Middle layer of a brazed cold plate: it forms the water loop between two solid aluminium layers. Positions in mm, x from centreline, y from the case's front.

Water, 4 l/min at 6 bar, enters and leaves from below through 9 mm holes at (−16, 387) and (−42, 387). Keep 50 mm² open.
Heat: two transistors, 190 W each, at (±19, 104); a 300 W supply over x −82 to 44, y 70 to 320.
Locating pins, 5 mm: (0, 45), (70, 385).
M3 threads run into it from below: x ±76 at y 66, 142, 216, 246, 262, 364; ±38 at 90, 160, 216; (−38, 338), (±28, 55), (0, 88.5), (±5, 104), (±33, 104).
M4 threads: (−76 and 38; 53, 337), (71; 209.5, 270.5), (16, 388), (−76, 350), (79, 345), (55, 42), (72, 47).
Clear 23 mm grommets at (−80, 387), (−43, 18.5), (8, 18.5).
We need 600 a year.

Brazing sheet brings its own filler on both faces, and a laser cuts the whole loop through it without tooling.

A 17 mm slot in 3.04 mm sheet gives 51.7 mm², and 4 l/min runs through it at 1.3 m/s. Four long passes lie 38 mm apart, at x ±19 and ±57. The inner two cross the middle of the transistors, and three of the four run under the supply. The screws go into the 21 mm ribs between them and the margins outside: the closest thread, M4 at x 71, stays 3.5 mm from the water.

Both ends of the loop stop inside the outline, so the sheet remains one piece and can't shift in the furnace. Two 5.1 mm holes take the pins. The screw holes come after brazing, drilled on from the outer layers; before it they would be shut pockets.

The outline is 170 x 368 mm. Its rear left corner is cut off by 35 mm, which clears the grommet there by 0.5 mm.

The model, in build123d:

```python
"""Channel plate. Four passes of water; the inner two run over the transistors."""

from build123d import *

def grid(at, dx, dy):
    return sorted({(at[0] + i * dx / 2, at[1] + j * dy / 2) for i in (-1, 1) for j in (-1, 1)})


L = 432
PORT_X = -29
PORT_PITCH = 26
PORTS = [PORT_X + PORT_PITCH / 2, PORT_X - PORT_PITCH / 2]
PLATE_W = 170
PLATE_L = 368
CHANNEL_T = 3.04
PLATE_CORNER = 35
PIN_HOLE = 5.1
STACK_PINS = [(0, 45), (70, 385)]
THERMOSTAT = (72, 47)
CHANNEL_W, CHANNEL_PITCH, CHANNEL_R = 17, 38, 14
BLOCK_Y = L + 1
RISER_IN = 46
RISER_Y = BLOCK_Y - RISER_IN
SUPPLY = (-19, 195)
SUPPLY_HOLES = (114, 284)
LINE_FILTER = (71, 240)
LINE_FILTER_HOLES = 61
EARTH_POINTS = [(16, 388), (-76, 350), (79, 345), (55, 42)]  # one screw each for inlet, case, line filter and supply
AMP_SCREWS = [(s * x, y) for s in (-1, 1) for x, y in ((76, 66), (76, 142), (76, 216), (38, 90), (38, 160), (38, 216))]
FET_Y = 104
FET_HOLES = 27.9
FETS = [(s * CHANNEL_PITCH / 2, FET_Y) for s in (-1, 1)]
FET_SCREWS = [(x + s * FET_HOLES / 2, y) for x, y in FETS for s in (-1, 1)]
DRIVER_SCREWS = [(-28, 55), (28, 55), (0, 88.5)]
BAFFLE_Y = 236
BAFFLE_SCREW = (76, 10)
FILTER_SCREWS = grid((0, 313), 152, 102) + [(38, 338)]
BAFFLE_SCREWS = grid((0, BAFFLE_Y + BAFFLE_SCREW[1]), 2 * BAFFLE_SCREW[0], 0)
RF_TAPS = [(-x, y) for x, y in AMP_SCREWS + DRIVER_SCREWS + FET_SCREWS + BAFFLE_SCREWS + FILTER_SCREWS]
DECK_TAPS = grid(SUPPLY, *SUPPLY_HOLES) + grid(LINE_FILTER, 0, LINE_FILTER_HOLES) + EARTH_POINTS


def plate_blank(t):
    """Two pins set the three layers to each other for brazing. The cut corner clears a wire way."""
    with BuildPart() as plate:
        with BuildSketch() as outline:
            with Locations((0, L / 2)):
                Rectangle(PLATE_W, PLATE_L)
            corners = outline.vertices().sort_by(Axis((0, 0, 0), (-1, 1, 0)))
            fillet(corners[:3], 3)
            chamfer(outline.vertices().sort_by_distance(corners[3])[0], PLATE_CORNER)
        extrude(amount=t)
        with Locations(*STACK_PINS):
            Hole(PIN_HOLE / 2)
    return plate.part


inner, outer, front = CHANNEL_PITCH / 2, CHANNEL_PITCH * 1.5, 72  # the front turns stay behind the supply's screws
cross, back = RISER_Y - 27, RISER_Y - 55
with BuildPart() as plate:
    add(plate_blank(CHANNEL_T))
    with BuildSketch():
        with BuildLine():
            FilletPolyline((PORTS[0], RISER_Y), (PORTS[0], cross), (outer, cross), (outer, front), (inner, front), (inner, back), (-inner, back),
                           (-inner, front), (-outer, front), (-outer, cross), (PORTS[1], RISER_Y), radius=CHANNEL_R)
            offset(amount=CHANNEL_W / 2)
        make_face()
    extrude(amount=CHANNEL_T, both=True, mode=Mode.SUBTRACT)
    for places, d in ((RF_TAPS, 3), (DECK_TAPS + [THERMOSTAT], 4)):  # tapped with the outer layers, after brazing
        with Locations(*places):
            Hole(d / 2)

result = plate.part
```
